A leg joint's true angle has to reach a sensor on the far side of its hollow gearbox. This part turns with the link and holds the sensor's magnet. There are four driven joints in each machine, so 80 a year.

Distances run along the joint axis from the link plate's face on the patient's side. The plate is 8 mm thick, with a 12 mm bore and a recess 16 mm across and 1.5 deep in that face; nothing may stand proud of it. Up to 62.5 mm the gearbox's bore is at least 29 mm wide. From there to 88.2 mm a rotor hub with a 10 mm bore spins round the part at up to 2,400 rpm, and must not touch it.

The magnet is a disc 6 mm across and 3 thick, magnetised across its diameter. Its outer face belongs at 86.5 mm; the circuit board starts at 90. The part carries no load but must not slip in the plate.

The magnet's field runs sideways, so a pocket of magnetic steel would short-circuit it. Stainless 303 is practically non-magnetic and turns freely, which suits a slim part 86.5 mm long, turned against a centre and parted off.

At the plate a 12.04 mm seat presses into the 12 mm bore, with a tapered lead. A 15 mm head, 1.5 mm thick, sets the depth and lies flush in the recess.

Through the gearbox there is room, so the stem stays at 11.5 mm for stiffness. Its taper ends 1 mm before the rotor hub, and it runs on at 8.5 mm, which leaves 0.75 mm all round inside the spinning bore. The end has a pocket 6.1 mm wide and 3 deep. The magnet is glued in flush with the rim, 3.5 mm from the board. Passivating finishes it.

CAD program (CadQuery, mm):

```python
"""Encoder spindle. Carries the link's angle through the hollow shaft to the driver board.
The link plate's face on the patient's side lies at z = -29, and the magnet's end points to +Z."""

import cadquery as cq

LINK_IN = -29
LINK_T = 8
LINK_OUT = LINK_IN + LINK_T
INPUT_Z = 33.5
MAGNET_TOP = 57.5

SPINDLE = [(0, LINK_IN), (7.5, LINK_IN), (7.5, LINK_IN + 1.5), (6.02, LINK_IN + 1.5), (6.02, LINK_OUT - 1), (5.75, LINK_OUT), (5.75, INPUT_Z - 4), (4.25, INPUT_Z - 1),
           (4.25, MAGNET_TOP), (3.05, MAGNET_TOP), (3.05, MAGNET_TOP - 3), (0, MAGNET_TOP - 3)]

spindle = cq.Workplane("XZ").polyline(SPINDLE).close().revolve(360, (0, 0, 0), (0, 1, 0))

result = spindle
```
